At the back of a robot's arm, leads enter a hollow shaft that turns up to 300° each way. They need a guard against knocks, swarf and splashes.

Seen from behind on a level arm, with the shaft's axis as origin, x (0°) to the left, y (90°) down and heights from the flat gear cover:
- The shaft's mouth is 44 mm wide and stands 7 mm proud.
- Three bosses with M6 threads stand 11 mm high at radius 88, at 45°, 165° and 285°.
- Four motor leads, 7 to 11 mm thick, arrive from the 0° side about 43 mm up.
- Three 6 mm leads come from behind, at (−34, 40).
- A bush flange of 78 mm diameter, centred at (130, 22), stands 11 mm high and must stay free for adjustment.

The leads need room to bend and twist. Fitters remove the guard with the leads in place on the motor side. Quantity: 1,000 yearly.

It is a cup of PC-ABS, tough enough for knocks, injection moulded with 3.5 mm walls. All openings are arranged so that the mould needs no slides.

The cup is 216 mm wide at the rim and 72 deep, which leaves about 62 mm between the shaft's mouth and the end wall for the leads to bend and twist. Its side leans 2° for release.

The motor leads enter by a gate 92 mm wide and 60 high. The gate is open at the rim, so the guard lifts off over them, and it also clears the bush's flange. A 40 mm hole in the end wall takes the three thin leads.

The leads fill under 3 of the gate's 55 cm² and under 1 of the hole's 13, so open ones would let in swarf and splashes. Each is therefore closed by a 2 mm sheet of NBR, which stands oil, slit for the leads and glued to the inside of the cup. The glue is elastic and free of solvents, as these can crack PC-ABS.

The gate's sheet is 124 mm wide, measured along the wall, and 65 high from the rim, so it laps 12 mm over the gate's sides and 5 over its top, where it is pressed into the cup's rounded corner until the glue holds. A notch at the rim, 12 mm high and reaching from 15 mm above the gate's middle to 45 below it, stays 2 mm clear of the bush's flange. From this notch a slit, 5 mm above the middle, runs to 58 mm from the rim. The motor leads lie in it side by side, and as it is open towards the cover, the guard still lifts off over them. The hole's sheet is a disc of 60 mm with one slit of 30.

Some 2 cm² round the flange and the 1 mm under the rim stay open. Both lie at the cover, where splashes that get in run down and out again under the rim, as long as the arm is level or points down. When it points up, they gather in the cup until it comes down again. Small gaps also stay open beside the leads, as a straight slit does not close fully round them, and can let in some fine swarf and splashes.

Three hollow posts stand on the bosses and hold the rim 1 mm off the cover. The screws go in from behind, down the posts. Each clamps on a flanged steel sleeve pressed into the post's foot, because plastic alone would creep and let the screw go loose. The flange, 12.5 mm wide, holds the guard down, as the screw's head is no wider than the 10 mm sleeve.

CAD program (CadQuery, mm):

```python
"""Cable guard. A cup over the end of the hollow shaft; z runs backward from the rim, which stands 1 mm off the gear cover."""

import math
import cadquery as cq

TIGHT = 0.04  # twice this comes off the bores that the steel sleeves are pressed into


def polar(radius, angle):
    return radius * math.cos(math.radians(angle)), radius * math.sin(math.radians(angle))


def ring(circle, count, phase=0.5):
    """Evenly spaced spots on a circle of that diameter; phase in pitches."""
    return [polar(circle / 2, 360 * (k + phase) / count) for k in range(count)]


GUARD_R, GUARD_DEPTH, GUARD_WALL, GUARD_SCREWS = 108, 72, 3.5, ring(176, 3, 0.375)
GUARD_POST = 10
GUARD_SLEEVE = (6.4, 10, 4)
GUARD_GATE, GUARD_HOLE = (92, 60), (-34, 40, 40)  # width and height of the gate, at 0 degrees; place and size of the hole; slit rubber sheets, glued in later, close both


def turned(profile):
    """A profile (r, z) revolved about z."""
    return cq.Workplane("XZ").polyline(profile).close().revolve(360, (0, 0), (0, 1))


def at_screws(shape):
    return cq.Workplane("XY").pushPoints(GUARD_SCREWS).eachpoint(lambda loc: shape.val().moved(loc), True)


GUARD_LEAN = GUARD_DEPTH * math.tan(math.radians(2))


def guard_skin(wall=0):
    return (
        turned([(0, 0), (GUARD_R - wall, 0), (GUARD_R - wall - GUARD_LEAN, GUARD_DEPTH - wall), (0, GUARD_DEPTH - wall)])
        .faces(">Z")
        .edges()
        .fillet(12 - wall)
    )


def guard_well():
    _, d, length = GUARD_SLEEVE
    r = d / 2 - TIGHT
    return turned([
        (0, GUARD_POST),
        (r, GUARD_POST),
        (r, GUARD_POST + length),
        (6.5, GUARD_POST + length),
        (8.5, GUARD_DEPTH + 1),
        (0, GUARD_DEPTH + 1),
    ])


def guard_hole():
    x, y, d = GUARD_HOLE
    plane = cq.Plane(origin=(x, y, GUARD_DEPTH + 1), xDir=(1, 0, 0), normal=(0, 0, -1))
    return cq.Workplane(plane).circle(d / 2).extrude(2 * GUARD_WALL + 1, taper=2)


post = turned([(0, GUARD_POST), (9.5, GUARD_POST), (11.5, GUARD_DEPTH - 2), (0, GUARD_DEPTH - 2)])

width, height = GUARD_GATE
gate = (
    cq.Workplane("YZ")
    .workplane(offset=70)
    .polyline([(-width / 2 - 2, -1), (width / 2 + 2, -1), (width / 2, height), (-width / 2, height)])
    .close()
    .extrude(50)
)

guard = (
    guard_skin()
    .cut(guard_skin(GUARD_WALL))
    .union(at_screws(post))
    .cut(at_screws(guard_well()))
    .cut(gate)
    .cut(guard_hole())
)

result = guard
```
